- Function: joins the tops of two posts of a drawer rack and keeps them parallel.
- Posts: 100 mm square, inner faces 3,560 apart, tops at 2,450 above the floor.
- The top drawer's sheet guides pass at 2,164, so all the height above that is free.
- Tracks on the posts carry the drawers; none of that weight reaches this part.
- Along its length: 3.2 kN, which is 2% of 16 t of loaded drawers swaying sideways.
- Across it: a 1 kN knock at the middle.
- On the rear one, brace pads 60 high are attached 1,660 each side of the middle.
- Quantity: 80 a year.

Over 3,560 mm stiffness matters more than area, so a square tube suits better than flat bar. A tube of 80 x 80 x 4 in S355 weighs about 33 kg. Even with hinged ends it would sag only 0.8 mm under its own weight, and welded ends reduce that.

The 1 kN knock gives 1,000 x 3,560 / 4 = 0.89 kN m, or 32 MPa. The 3.2 kN along the tube is far below its buckling load of about 180 kN. The side's flat, 64 high between its round corners, takes the 60 mm brace pads.

It is sawn square to the posts' spacing and has no holes. The saw cut sets the distance between the posts' tops, so the length is the one size to check.

The model, in FreeCAD:

```python
"""Long tie."""

import FreeCAD as App
import Part
from FreeCAD import Vector

ACROSS = {
    "X": App.Rotation(Vector(1, 1, 1), 120),
    "Y": App.Rotation(Vector(1, 1, 1), 240),
    "Z": App.Rotation(),
}
RACK_INSIDE = 1780
TIE = (80, 80, 4)


def centred_bar(w, h, length, radius=0):
    """A bar along Z, centred on the origin, with its long edges rounded."""
    bar = Part.makeBox(w, h, length, Vector(-w / 2, -h / 2, -length / 2))
    if radius:
        long_edges = [e for e in bar.Edges if e.BoundBox.ZLength > length / 2]
        bar = bar.makeFillet(radius, long_edges)
    return bar


def stock(section, length, axis):
    """A length of bar or of cold-formed tube (EN 10219), centred on the origin."""
    if len(section) == 2:
        piece = centred_bar(*section, length)
    else:
        w, h, wall = section
        outside = centred_bar(w, h, length, 2 * wall)
        inside = centred_bar(w - 2 * wall, h - 2 * wall, length, wall)
        piece = outside.cut(inside)
    piece.Placement = App.Placement(Vector(0, 0, 0), ACROSS[axis])
    return piece


section = TIE
length = 2 * RACK_INSIDE
axis = "X"

result = stock(section, length, axis)
Part.show(result)
```
